In a one-way clutch, a spring must hold each roller lightly in its wedge. The roller is 6 mm in diameter and 20 mm long, with its centre 16.5 mm from the clutch's axis. Behind it the pocket ends in a flat wall, 7.2 mm from the roller's side at that radius if its outer corner were sharp. The wall leans 30 degrees, so that the gap widens outward. Inward, the spring must clear a turning race of 13.5 mm radius. Outward, the pocket's wall is 19 mm from the axis, and it meets the leaning wall in a corner of 2 mm radius. Along the axis there is 20.4 mm.

Push with about 3 N in the normal place, and still with 1 N when the roller sits 0.6 mm further into the wedge. The roller may also be thrown back by 1.0 mm. Grease surrounds everything. There are six in each clutch, so 600,000 a year.

A small coil would press on one spot and could tilt a 20 mm roller. A folded strip, 19.6 mm wide, presses along nearly its whole length.

The strip is hard spring steel, 0.07 mm thick, with four legs and three folds, each of 150 degrees in place and 141 degrees free. The first leg lies flat on the roller. The last, 2.5 mm long, lies on the leaning wall, with its tip 0.4 mm into the corner's curve, which lifts it by only 0.04 mm. The greased wall's lean pushes the spring outward, but the corner and the outer wall stop it, so the spring needs no fastening. The other legs are 4.1 mm, which keeps the folds about 0.6 mm clear of the race.

Free, it is 1.1 mm longer than in place. It therefore still pushes with over 1 N when the roller has moved 0.6 mm ahead. Stiffness rises with the cube of thickness: 0.1 mm strip would be 2.9 times as stiff. The strip is sheared without scrap and folded on a multi-slide.

The model, in CadQuery:

```python
"""Roller spring, drawn as it sits squeezed in its pocket. Free, each fold is 141 degrees, not 150."""

import math

import cadquery as cq

STRIP_T, STRIP_W, LEGS = 0.07, 19.6, (4.1, 4.1, 4.1, 2.5)
FOLD = 150
FOLD_R = 0.5


def across(heading):
    """The unit vector to the left of a heading in degrees."""
    a = math.radians(heading)
    return cq.Vector(-math.sin(a), math.cos(a))


def spring_line():
    """The middle of the roller spring's strip, from its tip at the roller: both ends of each leg, with their heading."""
    point, heading = cq.Vector(0, 0), 180
    ends = []
    for k, leg in enumerate(LEGS):
        if k > 0:
            turn = FOLD * (-1) ** k
            r = math.copysign(FOLD_R + STRIP_T / 2, turn)
            point = point + (across(heading) - across(heading + turn)) * r
            heading += turn
        ends.append((point, heading))
        point = point + across(heading - 90) * leg
        ends.append((point, heading))
    return ends


def strip_side(offset):
    """The corners of one side of the strip, at an offset to the left of its middle."""
    points = [p + across(heading) * offset for p, heading in spring_line()]
    return [(p.x, p.y) for p in points]


left = strip_side(STRIP_T / 2)
right = strip_side(-STRIP_T / 2)[::-1]

outline = cq.Workplane("XY").moveTo(*left[0])
for side in (left, right):
    if side is right:
        outline = outline.lineTo(*side[0])
    outline = outline.lineTo(*side[1])
    for fold_end, leg_end in zip(side[2::2], side[3::2]):
        outline = outline.tangentArcPoint(fold_end, relative=False).lineTo(*leg_end)

spring = outline.close().extrude(STRIP_W)

result = spring
```
